We need a locking ring for the height-adjusting legs of a portable measuring stand, 90 a year. Each leg is a Tr20 x 4 screw joined end to end with a plain 20 mm rod below it; the rod's top edge has a 0.5 mm chamfer.

The ring has two positions. Run up by hand against the flat underside of a 26 mm bronze nut, whose bore is 20 mm, it must take out the thread's play. Run down, it parks on the rod's end and hides the joint, covering about 12 mm of rod.

One leg may briefly carry the whole stand, 180 N. It is handled with bare hands on a dry shop floor, and must not rust from that.

This is a lock nut with a skirt. I turn it from free-cutting steel, which suits a threaded round piece, and blacken and oil it against light rust.

The outside is 30 mm in diameter and 28 mm long, with 2 mm chamfers for the hand. The lower end is bored to 21 mm, so it slips over the 20 mm rod with 0.5 mm all round. This bore ends 11 mm up in a 45° cone, which comes to rest on the rod's chamfer when the ring is parked with 12 mm of rod covered.

Above it runs the Tr20 x 4 thread, with a 45° cone at each end so that no thin first turn is left. The full core is 12 mm long, three turns, ample for 180 N. The top face bears on the bronze nut outside the 21 mm mouth. The outside is smooth, so locking depends on a firm grip.

CAD program (build123d, mm):

```python
"""Leg collar. The leg's lock nut: it is parked over the end of the rod, and run up against the leg nut once the height is set."""

from math import radians, tan
from build123d import *

ADD = Mode.ADD
CUT = Mode.SUBTRACT
LEG_D = 20
LEG_PITCH = 4
NUT_CORE = LEG_D - LEG_PITCH
NUT_MAJOR = LEG_D + 0.5
NUT_ENTRY = 2.5
COLLAR_D = 30
COLLAR_H = 28
COLLAR_SKIRT = 12
COLLAR_PHASE = COLLAR_SKIRT + LEG_PITCH / 2


def outline(*corners, mode=ADD):
    """A polygon in the open sketch; a corner is (u, v) or (u, v, radius)."""
    face = Face(Wire.make_polygon([c[:2] for c in corners]))
    for u, v, r in (c for c in corners if len(c) == 3):
        face = face.fillet_2d(r, [face.vertices().sort_by_distance((u, v, 0))[0]])
    add(face if face.normal_at().Z > 0 else -face, mode=mode)


def turned(*profile):
    """A solid of revolution about z through (radius, z)."""
    with BuildPart() as part:
        with BuildSketch(Plane.XZ):
            outline(*profile)
        revolve(axis=Axis.Z)
    return part.part


def groove(lead, *section):
    """One turn of a right-hand helical groove; section: (radius, half width) from inside the core bore out to the groove's root."""
    with BuildPart() as part:
        with BuildLine() as path:
            Helix(lead, lead, section[0][0])
        with BuildSketch(Plane.XZ):
            Polygon(*((r, -w) for r, w in section), *section[::-1], align=None)
        sweep(path=path.line, is_frenet=True)
    return part.part


def acme(r):
    """Half the width of the leg screw's groove at a radius."""
    return LEG_PITCH / 4 + 0.04 + (r - (LEG_D / 2 - LEG_PITCH / 4)) * tan(radians(15))


def nut_gap(r):
    return LEG_PITCH / 2 - acme(r) + 0.1


def nut_thread(start, length):
    """Cuts Tr20 x 4 in a bore, from a turn below the start."""
    turn = groove(LEG_PITCH, *((x, nut_gap(x)) for x in (NUT_CORE / 2 - 0.3, NUT_MAJOR / 2)))
    with Locations(*(Location((0, 0, start + (k - 1) * LEG_PITCH), (0, 0, 90)) for k in range(length // LEG_PITCH + 2))):
        add(turn, mode=CUT)


r, core, skirt = COLLAR_D / 2, NUT_CORE / 2, NUT_CORE / 2 + NUT_ENTRY
seat = COLLAR_SKIRT - 1  # from here its lower cone lies on the rod's chamfer
with BuildPart() as part:
    add(turned((skirt, 0), (r - 2, 0), (r, 2), (r, COLLAR_H - 2), (r - 2, COLLAR_H), (skirt, COLLAR_H), (core, COLLAR_H - NUT_ENTRY), (core, seat + NUT_ENTRY), (skirt, seat)))
    nut_thread(COLLAR_PHASE - LEG_PITCH, COLLAR_H - COLLAR_SKIRT + LEG_PITCH)

result = part.part
```
